Between a small drone's gear and its propeller, this part turns at about 6,650 rpm, passing up to 9 mN·m and pulled upward with 0.69 N. Heights run from the underside of the lower of two bronze bushes, each 2.0 mm in bore and 3 mm long, at 0 and 7.5 mm; below them come a 0.3 mm washer and a DIN 6799 size 1.5 clip, with 3 mm of room. The gear has a 1.94 mm light press bore from 10.55 mm and a 3.02 mm hexagonal pocket from 11.45 to 13.05 mm, and the propeller hub has a 3.08 mm hexagonal bore from 15.15 mm up to a plate at 20.35 mm, which an M1.6 × 5 screw clamps through 1.1 mm. The drones need 400,000 a year.

Both driven bores are hexagonal and both bearings round, so the shaft is a 1.96 mm journal below and a 3 mm hexagon above, in one piece. It is turned from 3 mm hexagonal stainless bar, which brings the flats ready made and costs 0.5 g of chips. Heading doesn't suit it, even at 400,000 a year: the hexagon's 69 mm³ would take 23 mm of 1.96 mm wire, nearly 12 diameters, where one blow gathers about 2.5. Thicker wire would have to lose 61% of its section at the journal, and an open die takes about 30%. The journal is then ground.

Torque enters and leaves through the hexagon, so the journal carries none. The hexagon's lower face, at 11.45 mm, is the stop for the gear.

A groove 1.5 mm in diameter and 0.5 mm wide takes the clip. Thrust passes from there through the washer to the lower bush, with 0.4 mm of end play in all between clip and gear.

The top is tapped M1.6 for 4.8 mm. The screw reaches 3.9 mm into it, and the hexagon leaves 0.7 mm of steel beside the thread at its flats.

CAD program (CadQuery, mm):

```python
"""Rotor shaft. The underside of the lower bush lies at z = 3.25."""

import math
import cadquery as cq

SHAFT_D, HEX_AF, SHAFT_Z, HEX_Z, SHAFT_TOP = 1.96, 3.0, 1.3, 14.7, 23.6
CLIP_Z, GROOVE_D, GROOVE_W = 2.2, 1.5, 0.5  # for DIN 6799 size 1.5, as wide as the narrowest tool
HUB_SCREW_D = 1.6
HUB_THREAD = 4.8
TAP_DRILL = 1.25
TAP_ROOM = 1.2


def tan(degrees):
    return math.tan(math.radians(degrees))


def turned(profile):
    """A solid of revolution about the Z axis, from (radius, z) corners."""
    return cq.Workplane("XZ").polyline(profile).close().revolve(360, (0, 0), (0, 1))


r, groove = SHAFT_D / 2, GROOVE_D / 2
shaft = turned([(0, SHAFT_Z), (r - 0.2, SHAFT_Z), (r, SHAFT_Z + 0.2), (r, CLIP_Z), (groove, CLIP_Z), (groove, CLIP_Z + GROOVE_W), (r, CLIP_Z + GROOVE_W), (r, HEX_Z), (0, HEX_Z)])
hexagon = cq.Workplane("XY").workplane(offset=HEX_Z).polygon(6, 2 * HEX_AF / math.sqrt(3)).extrude(SHAFT_TOP - HEX_Z)

tapped, drilled, core = SHAFT_TOP - HUB_THREAD, SHAFT_TOP - HUB_THREAD - TAP_ROOM, TAP_DRILL / 2
bore = turned([(0, SHAFT_TOP), (HUB_SCREW_D / 2, SHAFT_TOP), (HUB_SCREW_D / 2, tapped), (core, tapped), (core, drilled), (0, drilled - core * tan(31))])

result = shaft.union(hexagon).cut(bore)
```
